Please design the driving pulley for the belt that bends a robot's wrist. It sits on a 400 W servo motor: 3.8 N m peak, 6,000 rpm, reversing all day.

All levels are from the motor's flange. The shaft is 11 mm across, with a shoulder at 6 mm, its end at 23 mm, a 4 x 4 mm key and an M4 thread in the end. An end washer, 14 mm across and 1 mm thick, goes under the screw, an M4 x 8 button head 2.2 mm high. The belt is HTD 5M, 9 mm wide, and runs from 16 to 25 mm. It drives a 20-tooth pulley without rims at the same speed, so yours must keep the belt from wandering. For the outer side there is a steel ring, 35 mm across, 1 mm thick, with a 17.2 mm bore.

A cover leaves 42 mm across, up to 28.5 mm. Dry, closed room. 1,500 a year.

Equal speed means 20 teeth, which gives 30.69 mm over the tips. The toothed part is 10 mm long for the 9 mm belt.

The body is turned from 6061-T6, light enough for constant reversing. The inner rim, 35.7 mm across, is turned in one piece with it. The outer rim can't be, because the grooves are milled in from that end. The steel ring therefore goes on last: it slips over a 17 mm spigot, and the pulley's thin lip is staked over it. Nothing then projects beyond 26.9 mm. The program shows the lip as staked, 18 mm across, which the ring couldn't pass. It is turned straight, at 17 mm and up to 27.08 mm, and staked only once the ring is on.

A keyway drives the hub. At 3.8 N m the key presses with 3.8 / 0.0055 = 690 N on about 14 x 1.5 mm, or 33 MPa, which the alloy bears. The hub's outer face lies at 23.3 mm, 0.3 mm beyond the shaft's end, so the end screw pulls the pulley against the shoulder and not the washer against the shaft. A 14.5 mm recess hides washer and screw inside the pulley. Anodising protects the grooves from wear.

CAD program (build123d, mm):

```python
"""Bend motor pulley, drawn with its lip already staked; staked=False in motor_pulley gives the straight lip that is turned."""

import math
from collections import namedtuple
from build123d import *

Shaft = namedtuple("Shaft", "axis start outside inside", defaults=((),))  # steps: (diameter, level at which it ends)


def polar(r, angle, centre=(0, 0)):
    return centre[0] + r * math.cos(math.radians(angle)), centre[1] + r * math.sin(math.radians(angle))


def oblong(u0, u1, v0, v1, r=0):
    return [(u0, v0, r), (u1, v0, r), (u1, v1, r), (u0, v1, r)]


BELT_PITCH = 5
B_BELT = (20, 20, 900)
SMALL_SHAFT = 11
MOTOR_SEAT = (6, 23.3)
MOTOR_KEYWAY = (4, 7.3)
WASHER_ROOM = 14.5


def pitch_d(teeth):
    return teeth * BELT_PITCH / math.pi


def tip_d(teeth):
    return round(pitch_d(teeth) - 1.14, 2)  # HTD 5M


GROOVE_R, GROOVE_DEPTH, GROOVE_FLARE, GROOVE_TIP_R = 1.65, 2.16, 6, 0.5  # HTD 5M groove
TEETH_AT = (15.5, 25.5)  # pulleys, from their motor's flange
RIM_SEAT = 17
RIM_T = 1
STAKE = (18, 0.4)


def groove(teeth):
    """A groove along +x: round root, flared flanks, rounded tips."""
    tip, flare = tip_d(teeth) / 2, math.radians(GROOVE_FLARE)
    apex, land = tip - GROOVE_DEPTH + GROOVE_R - GROOVE_R / math.sin(flare), math.sqrt(tip ** 2 - (0.4 * BELT_PITCH) ** 2)
    half = (land - apex) * math.tan(flare)
    return [(land, 0.46 * BELT_PITCH), (land, half, GROOVE_TIP_R), (apex, 0, GROOVE_R), (land, -half, GROOVE_TIP_R), (land, -0.46 * BELT_PITCH), (tip + 3, 0)]


def keyway(width, reach):
    return oblong(0, reach, -width / 2, width / 2)


def motor_pulley(teeth, staked=True):
    seat_end = TEETH_AT[1] + RIM_T
    proud = round(STAKE[1] * (STAKE[0] ** 2 - WASHER_ROOM ** 2) / (RIM_SEAT ** 2 - WASHER_ROOM ** 2), 2)
    spigot = [(RIM_SEAT, seat_end), (STAKE[0], seat_end + STAKE[1])] if staked else [(RIM_SEAT, seat_end + proud)]
    blank = Shaft("Z", MOTOR_SEAT[0], [(tip_d(teeth) + 5, TEETH_AT[0]), (tip_d(teeth), TEETH_AT[1]), *spigot], [(SMALL_SHAFT, MOTOR_SEAT[1]), (WASHER_ROOM, spigot[-1][1])])
    return teeth, blank, keyway(*MOTOR_KEYWAY)


ADD = Mode.ADD
CUT = Mode.SUBTRACT


def spot(axis, level, at=(0, 0)):
    u, v = at[:2]
    return Vector({"X": (level, u, v), "Y": (u, level, v), "Z": (u, v, level)}[axis[-1]])


def across(axis, level=0):
    return {"X": Plane.YZ.offset(level), "Y": Plane.XZ.offset(-level), "Z": Plane.XY.offset(level)}[axis[-1]]


def rounded(corners):
    """For each corner of an outline: where its arc starts, the arc's middle, where it ends, and its radius (negative if clockwise)."""
    arcs = []
    for before, here, after in zip(corners[-1:] + corners[:-1], corners, corners[1:] + corners[:1]):
        p, r = Vector(*here[:2]), here[2] if len(here) > 2 else 0
        a, b = (Vector(*before[:2]) - p).normalized(), (Vector(*after[:2]) - p).normalized()
        if not r:
            arcs.append((p, p, p, 0))
            continue
        half = math.acos(a.dot(b)) / 2
        arcs.append((p + a * (r / math.tan(half)), p + (a + b).normalized() * (r / math.sin(half) - r), p + b * (r / math.tan(half)), math.copysign(r, b.cross(a).Z)))
    return arcs


def outline(corners):
    arcs, edges = rounded(list(corners)), []
    for (start, middle, end, r), following in zip(arcs, arcs[1:] + arcs[:1]):
        if r:
            edges.append(Edge.make_three_point_arc(start, middle, end))
        edges.append(Edge.make_line(end, following[0]))
    face = Face(Wire(edges))
    return face if face.normal_at().Z > 0 else -face


def prism(axis, shape, start, end, mode=ADD, edges=(0, 0), draft=0):
    """Extrudes an outline from one level to another, narrowing by the draft, with the edges of its two ends rounded."""
    face = across(axis, start) * (outline(shape) if isinstance(shape, list) else shape)
    way = spot(axis, math.copysign(1, end - start))
    with BuildPart() as feature:
        extrude(face if face.normal_at().dot(way) > 0 else -face, abs(end - start), dir=way, taper=draft)
        for r, which in zip(edges, (0, -1)):
            if r:
                fillet(feature.faces().sort_by(Axis((0, 0, 0), way))[which].edges(), r)
    add(feature.part, mode=mode)


def revolved(axis, profile):
    way, side = spot(axis, 1), spot(axis, 0, polar(1, 187))
    return Solid.revolve(Plane((0, 0, 0), side, side.cross(way)) * outline(profile), 360, Axis((0, 0, 0), way))


def turned(axis, profile, spots=((0, 0),), mode=ADD):
    """Revolves a half section of (radius, level) about the axis."""
    with Locations(*(spot(axis, 0, at) for at in spots)):
        add(revolved(axis, profile), mode=mode)


def stepped(start, steps, inside=False):
    """The (radius, level) line of a shaft's outside or bore, with a chamfer on each edge that stands out."""
    line, sign = [], -1 if inside else 1
    for k, (d, end) in enumerate(steps):
        for level, other, way in ((start, k - 1, 1), (end, k + 1, -1)):
            drop = sign * (d - steps[other][0]) / 2 if 0 <= other < len(steps) else 9
            edge = 0.3 if drop >= 1 and end - start >= 2 else 0
            line += [(d / 2 - sign * edge, level), (d / 2, level + way * edge)][::way] if edge else [(d / 2, level)]
        start = end
    return line


def shaft(sizes, at=(0, 0)):
    bore = stepped(sizes.start, sizes.inside, True) if sizes.inside else [(0, sizes.start), (0, sizes.outside[-1][1])]
    turned(sizes.axis, stepped(sizes.start, sizes.outside) + bore[::-1], [at])


def pulley(teeth, blank, broached):
    with BuildPart() as part:
        shaft(blank)
        with BuildSketch(Plane.XY.offset(TEETH_AT[0])):
            with PolarLocations(0, teeth):
                add(outline(groove(teeth)))
        extrude(amount=TEETH_AT[1] - TEETH_AT[0], mode=CUT)
        prism("Z", broached, blank.start, blank.outside[-1][1], CUT)
    return part.part


result = pulley(*motor_pulley(B_BELT[0]))
```
